- Closes the battery bay at the tail of a small quadcopter; opened by thumb, without tools, for every battery change.
- Datum: craft centre; y toward the tail; z 0 on the shells' parting plane.
- Opening: 41.2 mm wide at its lintel, z -8.3, and 41.8 mm at the belly, z -38.5; it starts at y 34.7. The door continues the shell's curved 1.5 mm skin. The lintel's inner face is near y 47.5.
- Hinge: grooves 3.5 mm wide in the shell, from x ±21 to ±24.4, centred on y 38.5, z -33.2, and closed from above by another part.
- Stop when shut: wall ends at y 42, from x ±19.2 to ±22, between z -29 and -26.
- Inside: joined battery plugs reach y 43 between z -29 and -23. Within x ±5, the pack's leads and the bay's roof reach y 33.6 between z -17 and -9.7.
- It swings down more than 90 degrees, so that the pack slides straight out.
- Falls of half a metre; dry use; 50,000 a year.

The door needs a hinge and a spring latch, and separate pins and springs would add assembly. I mould all of it in one piece of ABS, which is springy enough and matches the shell's skin.

Two 3.2 mm pins on short knuckles lie in the 3.5 mm grooves with 0.15 mm a side. The mould parts through the pins, so they need no slides. The panel follows the shell with 0.3 mm of gap at the top and 0.3 to 0.5 mm at the sides, and two ribs inside meet the wall ends, so a push on the door does not load the latch. At the belly the panel starts at y 38.5, under the pins, and leaves 3.8 mm of the opening free, into which its lower edge swings.

A straight latch would be too short and stiff in this depth. I fold it into a U, 9 mm wide and 1.9 mm thick, that runs inward and back out to a thumb tab. Its barb reaches 1.1 mm up behind the lintel, with a sloping lead-in so that the door snaps shut. Eight degrees of bend moves the barb 12.2 x sin 8° = 1.7 mm, enough to free it. I expect about 5 N at the tab, to be tested. The U opens outward, where a blade of the mould can form it.

CAD program (build123d, mm):

```python
"""Battery door. Swings down at the tail on two moulded pins."""

import math
from functools import cache
from build123d import *

ROTOR_SQUARE = 230
ARM = ROTOR_SQUARE / math.sqrt(2)  # centre to rotor shaft
ARM_TURNS = (225, 315, 45, 135)  # the craft's own front right, front left, rear left and rear right
WALL = 1.5
DRAFT = 1.0
CORE_DRAFT = 0.6  # ribs, bosses and bores
TOP_ROWS = (
    (35, 35, 23, 23, 0, 16, 1.2),
    (44, 28.5, 34, 16, 22, 16, 1.2),
    (56, 24, 50, 12, 44, 14, 1.2),
    (75, 20, 72, 10, 70, 8, 1.1),
    (93, 17.5, 92, 9.5, 92, 3, 1),
    (111, 16, 111, 9, 111, 1.2, 1),
    (125, 16.3, 125, 8, 125, 1, 1),
    (138, 18, 138, 7.5, 138, 1.2, 1),
    (150, 20, 150, 10, 150, 3, 2.2),
    (ARM, 21, ARM, 13, ARM, 6, 4.5),
)
BOTTOM_SHOULDERS = (  # the same rows, from the shoulder on
    (33, 33, 0, 8, 1),
    (41.5, 26, 22, 7, 1),
    (53, 20, 44, 4, 1),
    (73, 15.5, 70, 1.8, 1),
    (92, 14, 92, 1.5, 1),
    (111, 14, 111, 1.5, 1),
    (125, 15, 125, 1.8, 1),
    (138, 17, 138, 2.6, 1),
    (150, 19, 150, 3.5, 1),
    (ARM, 20, ARM, 4, 1),
)
BOTTOM_HEIGHTS = (
    (0, 37), (15, 37), (30, 37), (42, 36.7), (51, 34.5), (61, 25.5),
    (72, 19.5), (90, 16), (111, 13), (135, 10), (152, 8.6), (ARM, 8.5),
)
BOTTOM = (tuple(rim[:2] + shoulder for rim, shoulder in zip(TOP_ROWS, BOTTOM_SHOULDERS)), BOTTOM_HEIGHTS, -1)
PAD_Z = -38.5
PACK_Z = -30.3
BAY_HALF = 19
TRAY_END = 42
MOUTH_SILL = -26
HINGE_Y, HINGE_Z, HINGE_PIN_D, HINGE_PIN_L, KNUCKLE_D, KNUCKLE_L = 38.5, -33.2, 3.2, 3.6, 4.4, 2
DOOR_HALF = 20.6
DOOR_TOP = -8.3
DOOR_GAP = 0.3
LATCH_HALF, LATCH_Y, LATCH_THICK, LATCH_SPAN, LATCH_CATCH, LATCH_BARB = 4.5, (34, 52), 1.9, 6.8, 47.2, 1.1


def graph(points, start=None, end=None):
    """A smooth curve y(x) through points, with these slopes at its ends."""
    (x0, y0), (x1, y1), (x2, y2), (x3, y3) = points[0], points[1], points[-2], points[-1]
    slopes = ((y1 - y0) / (x1 - x0) if start is None else start, (y3 - y2) / (x3 - x2) if end is None else end)
    spline = Edge.make_spline(
        [Vector(p) for p in points], [Vector(1, s) for s in slopes], parameters=[p[0] for p in points], scale=False,
    ).geom_adaptor()
    return lambda x: spline.Value(x).Y()


def steps(start, end, count):
    return [start + (end - start) * k / count for k in range(count + 1)]


def lean(height, degrees=DRAFT):
    return abs(height) * math.tan(math.radians(degrees))


def drafted(sketch, z0, z1, draft=DRAFT):
    """A prism that has the sketch's outline at z0 and narrows toward z1."""
    way = math.copysign(1, z1 - z0)
    solid = Solid.extrude(sketch.face(), (0, 0, z1 - z0))
    if draft:
        solid = solid.draft([face for face in solid.faces() if abs(face.normal_at().Z) < 0.5], Plane(Vector(), z_dir=(0, 0, way)), draft)
    return Pos(0, 0, z0) * solid


def block(x0, x1, y0, y1, z0, z1, corner=0, draft=CORE_DRAFT):
    """A block with round corners that narrows from z0 toward z1."""
    with BuildSketch() as outline:
        with Locations(((x0 + x1) / 2, (y0 + y1) / 2)):
            RectangleRounded(abs(x1 - x0), abs(y1 - y0), corner) if corner else Rectangle(abs(x1 - x0), abs(y1 - y0))
    return drafted(outline.sketch, z0, z1, draft)


def along_y(shape):
    """Turns a shape that was drawn along z to lie along -y; its y becomes z."""
    return Rot(90, 0, 0) * shape


def rod(d, start, end):
    way = Vector(end) - Vector(start)
    return Solid.make_cylinder(d / 2, way.length, Plane(start, z_dir=way))


@cache
def surface(form):
    """Half an arm of the skin as point(u, t): u runs along the rim, and t from the rim (0) over the shoulder to the spine (1)."""
    rows, heights, side = form
    spread = (rows[1][2] - rows[0][2]) / (rows[1][0] - rows[0][0])
    slopes = (
        (-1, 0), (spread, 1), (-spread, 0), (2.4, 1), (0, 0), (0, 0),
    )  # square to the plane between two arms, and to the pod's round end
    lines = [graph([(row[0], row[k]) for row in rows], *ends) for k, ends in enumerate(slopes, 1)]
    height = graph(heights, 0, 0)

    def point(u, t):
        v, shoulder_u, shoulder_v, spine_u, crisp, full = (line(u) for line in lines)
        rim, shoulder, spine = Vector(u, v, 0), Vector(shoulder_u, shoulder_v, 1), Vector(spine_u, 0, 1)
        flank = rim + (shoulder - rim) * 0.12 + Vector(0, 0, 0.38)
        weights = ((1 - t) ** 3, 3 * t * (1 - t) ** 2 * full, 3 * t * t * (1 - t) * crisp, t**3)
        p = (rim * weights[0] + flank * weights[1] + shoulder * weights[2] + spine * weights[3]) / sum(weights)
        reach = math.hypot(p.X, p.Y * math.cos(math.pi / 2 * (u / ARM) ** 4))
        return Vector(p.X, p.Y, side * p.Z * height(min(reach, ARM)))

    return point


@cache
def skin(form, depth=0.0):
    """The whole top or bottom as one solid with an arm along +x, depth below its outer face. It runs 2 past the parting plane."""
    point, side, first, grid = surface(form), form[2], form[0][0][0], []
    for f in steps(0, 1, 32):
        u, row = first + (ARM - first) * (0.55 * f + 0.45 * f * f), []
        for g in steps(0, 1, 14):
            t = (1 - math.cos(math.pi * g)) / 4 + g / 2
            along, up = point(u + 0.01, t) - point(u - 0.01, t), point(u, t + 0.001) - point(u, t - 0.001)
            x, y, z = up.cross(along) * side
            x, y = ((x + y) / 2, (x + y) / 2) if f == 0 else (0, y) if f == 1 else (x, y)
            x, y = (x * (f > 0), 0) if g == 1 else (x, y)
            p = point(u, t) - Vector(x, y, z).normalized() * depth
            row += [p - up * ((p.Z + 2 * side) / up.Z), p] if g == 0 else [p]
        grid.append(row)
    half = Face.make_surface_from_array_of_points(grid, tol=0.01, min_deg=3)
    pod_end = Face.revolve(half.edges().sort_by(Axis.X)[-1], -180, Axis((ARM, 0, 0), (0, 0, 1)))
    faces = [face.rotate(Axis.Z, turn) for turn in range(0, 360, 90) for face in (half, half.mirror(Plane.XZ), pod_end)]
    rim = [edge for face in faces for edge in face.edges() if abs((edge @ 0.5).Z + 2 * side) < 1e-4]
    return Solid(Shell([*faces, Face(Wire(rim))])).fix()


def hull(form, depth=0.0):
    """The skin with its arms on the diagonals."""
    return Rot(0, 0, ARM_TURNS[2]) * skin(form, depth)


def latch_outline():
    """The U of the latch in y and z: its root, the bend, the barb with its lead-in, and the thumb tab."""
    top = DOOR_TOP - DOOR_GAP
    r = LATCH_SPAN / 2
    bend_y, mid, root_y, tab_y = LATCH_Y[0] + r, top - r, 48, LATCH_Y[1]
    slope = lean(tab_y - bend_y, CORE_DRAFT)
    with BuildSketch(Plane.YZ) as outline:
        with BuildLine():
            ThreePointArc((bend_y, top - 0.1), (LATCH_Y[0], mid), (bend_y, mid - r + 0.1))
            Polyline(
                (bend_y, mid - r + 0.1), (root_y, mid - r - 0.02), (root_y, mid - r + LATCH_THICK - 0.02),
                (bend_y, mid - r + LATCH_THICK + 0.1),
            )
            ThreePointArc((bend_y, mid - r + LATCH_THICK + 0.1), (LATCH_Y[0] + LATCH_THICK, mid), (bend_y, top - LATCH_THICK - 0.1))
            Polyline(
                (bend_y, top - LATCH_THICK - 0.1), (tab_y, top - LATCH_THICK - 0.1 + slope), (tab_y, top), (LATCH_CATCH, top + 0.05),
                (LATCH_CATCH, DOOR_TOP + LATCH_BARB),
                (LATCH_CATCH - 0.5, DOOR_TOP + LATCH_BARB), (LATCH_CATCH - 3, top), (bend_y, top - 0.1),
            )
        make_face()
    return outline.sketch


def latch_taper():
    """The latch is widest at its barb."""
    return along_y(
        block(-LATCH_HALF, LATCH_HALF, -20, 0, -LATCH_CATCH, 1 - LATCH_Y[0]) + block(
            -LATCH_HALF, LATCH_HALF, -20, 0, -LATCH_CATCH, -1 - LATCH_Y[1],
        )
    )


def door_fittings():
    """The latch, and the hinge's knuckles and pins."""
    with BuildPart() as latch:
        extrude(latch_outline(), LATCH_HALF, both=True)
        add(latch_taper(), mode=Mode.INTERSECT)
    edge, tip = DOOR_HALF - DOOR_GAP, DOOR_HALF + HINGE_PIN_L
    knuckles = [rod(KNUCKLE_D, (s * (edge - KNUCKLE_L), HINGE_Y, HINGE_Z), (s * edge, HINGE_Y, HINGE_Z)) for s in (-1, 1)]
    return [latch.part, *knuckles, *[rod(HINGE_PIN_D, (s * edge, HINGE_Y, HINGE_Z), (s * tip, HINGE_Y, HINGE_Z)) for s in (-1, 1)]]


def door_outline():
    edge = DOOR_HALF - DOOR_GAP + 0.1
    return along_y(block(-edge, edge, PAD_Z - 2, DOOR_TOP - DOOR_GAP + 0.1, -HINGE_Y, -60))


@cache
def door_outside():
    """The piece of the skin that fills the opening, less the notch for the latch."""
    notch = DOOR_TOP - DOOR_GAP - LATCH_SPAN + LATCH_THICK
    with BuildPart() as outside:
        add(hull(BOTTOM) & door_outline())
        add(along_y(block(-LATCH_HALF - 0.8, LATCH_HALF + 0.8, notch, 0, -52, -44)), mode=Mode.SUBTRACT)
    return outside.part


@cache
def door_room():
    """The space ahead of the door, less the two ribs that stop it on the bay's wall ends and the webs behind its knuckles."""
    ribs = [block(s * (BAY_HALF - 0.3), s * (BAY_HALF + 1.2), PACK_Z + 1.3, MOUTH_SILL, -54, -TRAY_END) for s in (-1, 1)]
    webs = [
        block(
            s * (DOOR_HALF - DOOR_GAP - KNUCKLE_L - 0.3), s * (DOOR_HALF + 1), PAD_Z - 1, HINGE_Z + KNUCKLE_D / 2 + 0.25, -54,
            0.1 - HINGE_Y,
        )
        for s in (-1, 1)
    ]
    return hull(BOTTOM, WALL) - [along_y(shape) for shape in (*ribs, *webs)]


with BuildPart() as door:
    add(door_outside())
    add(door_room(), mode=Mode.SUBTRACT)
    add(door_fittings())

result = door.part
```
